Behind a chiller's cold tank, an upright plate carries the rear connections and passes the pull of the rear carrying hold, up to 172 N, to the deck; it stays in view, and cold ports may drip on it. Seen from behind, in mm from the middle and the bench, it meets deck tabs at ±84, 294 high, hood tabs and a plastic frame at ±98, 355 and 425 high, the hood alone at ±98, 390 high, and the frame's hold at ±35, 322 high; the housing is 190 wide below 305, and the hood leaves 217 above 311, up to 473. It takes two 20 mm port spigots at ±41, 443 high, an overflow grommet for a 16 mm hole at 0, 370 high, a C14 inlet of 27.1 x 47.1 whose clips grip 1.5 mm at 70 right, 360 high, D-sub 9 and USB-B sockets at 68 left, 385 and 345 high (the USB-B has a nose 12 wide and 11 high between two M3 screws, 25 apart on a level), and an M4 earth stud at 30 right, 345 high, for 2,500 units a year.

Most of this plate is decided by what passes through it, so I keep it flat and laser-cut every opening in one setting. Stainless steel 304 needs no coating where cold ports drip and the user sees the metal. The inlet's clips set the thickness of 1.5 mm.

The outline has two widths. Below it is 190 mm wide, in line with the recessed part of the housing. From 315 mm upwards it widens to 210 mm, so that it backs the hood's tabs.

If the two lower screws took the whole carrying load, each would bear 86 N on the sheet, or 86 / (3.5 x 1.5) = 16 MPa. They pass through 4 mm holes into the deck. Hood and frame screw into 2.7 mm pilot holes in the plate itself, so no nuts are needed behind it.

The port holes are 20.4 mm, for 0.4 mm of play on the spigots. The D-sub's screw holes run into its cut-out as one slot 3.1 mm wide.

The part in build123d (millimetres):

```python
"""Rear plate, where it stands in the chiller: x from the middle, to the left as seen from behind; y from the chiller's front to its rear; z up from the bench."""

from build123d import *

DEPTH = 458
HEIGHT = 475
SHOULDER = 283
HEAD = 305
WALL = 2.5
SKIN = 1
T = 1.5
GRILLE_T = 23.5
WAIST_X = 95
HOOD_END = 432
FRAME_ROOF = -76
FRAME_WINDOW = (-86, -60, 86, 72)
LEDGE_Z = HEAD + 8
FRAME_Y = GRILLE_T + SKIN
PLATE_Y = HOOD_END - SKIN - T  # inner face of the rear plate
PILOT, CLEAR = 2.7, 4  # holes for sheet screws of 3.5
INLET_AT, SERIAL_AT, USB_AT, EARTH_AT = (-70, 360), (68, 385), (68, 345), (-30, 345)  # x, z on the rear plate
SOCKET_PITCH = 25
GUARD_EARTH_AT = (82, 185)
OVERFLOW_Z = 370
RISER_X = 41
PORT_Z = 443
BLOCK_T, BLOCK_SPIGOT = 3, 20  # plastic keeps the cold ports off the rear plate
PORT_Y = PLATE_Y - BLOCK_T
UP = Rot(0, 0, 0)
DOWN = Rot(180, 0, 0)
FRONT = Rot(90, 0, 0)
BACK = Rot(0, 0, 180) * FRONT
TURNED = Pos(0, DEPTH, 0) * Rot(0, 0, 180)  # front for back
SIDES = (-1, 1)


def grid(x, y):
    return [(i * x / 2, j * y / 2) for i in SIDES for j in SIDES]


def on_plate(x, z):
    return Pos(x, PLATE_Y + T, z) * BACK


REAR_FRAME = Pos(0, HOOD_END, (HEAD + HEIGHT) / 2) * BACK
PORTS = [Pos(s * RISER_X, PORT_Y, PORT_Z) * BACK for s in SIDES]
PLATE_SCREWS = [on_plate(s * 84, 294) for s in SIDES]
HOOD_SCREWS = [REAR_FRAME * Pos(x, y, WALL) for x, y in grid(196, 70)]
GRIP_SCREWS = [REAR_FRAME * Pos(s * 35, (FRAME_ROOF + FRAME_WINDOW[1]) / 2, WALL) for s in SIDES]
BOND_SCREWS = [REAR_FRAME * Pos(s * 98, 0) for s in SIDES]  # metal on metal: they earth the hood
JACK_POSTS, SOCKET_SCREWS = ([on_plate(x + s * SOCKET_PITCH / 2, z) for s in SIDES] for x, z in (SERIAL_AT, USB_AT))
EARTH_STUDS = [on_plate(*EARTH_AT) * DOWN, TURNED * Pos(GUARD_EARTH_AT[0], FRAME_Y, GUARD_EARTH_AT[1]) * BACK]


def holes(places, d, frame=UP, depth=6):
    """Holes through these places, to this depth on either side, in the piece being built, whose own place is frame."""
    with Locations(*[frame.inverse() * place for place in places]):
        Cylinder(d / 2, 2 * depth, mode=Mode.SUBTRACT)


def field(box, radius, grow=0):
    left, bottom, right, top = box
    with BuildSketch() as patch:
        with Locations(((left + right) / 2, (bottom + top) / 2)):
            RectangleRounded(right - left + 2 * grow, top - bottom + 2 * grow, radius + grow)
    return patch.sketch


with BuildPart() as plate:
    with BuildSketch(Plane(on_plate(0, 0))):
        add(field((-105, LEDGE_Z + 2, 105, HEIGHT - 5), 3))
        add(field((-WAIST_X, SHOULDER + 1, WAIST_X, PORT_Z), 2))
    extrude(amount=-T)
    with BuildSketch(Plane(on_plate(*INLET_AT))):
        RectangleRounded(27.5, 47.5, 1.5)  # cut-out of an IEC 60320 C14 inlet with switch
    with BuildSketch(Plane(on_plate(*SERIAL_AT))):
        RectangleRounded(20.5, 11.4, 3.4)  # rear-mount cut-out of a D-sub 9, IEC 60807-3
        SlotCenterToCenter(SOCKET_PITCH, 3.1)
    with BuildSketch(Plane(on_plate(*USB_AT))):
        RectangleRounded(13, 12, 1)
    extrude(amount=-T, mode=Mode.SUBTRACT)
    holes(PORTS, BLOCK_SPIGOT + 0.4)
    holes([on_plate(0, OVERFLOW_Z)], 16)
    holes(PLATE_SCREWS, CLEAR)
    holes(HOOD_SCREWS + BOND_SCREWS + GRIP_SCREWS, PILOT)
    holes(SOCKET_SCREWS, 3.4)
    holes(EARTH_STUDS[:1], 4)

result = plate.part
```
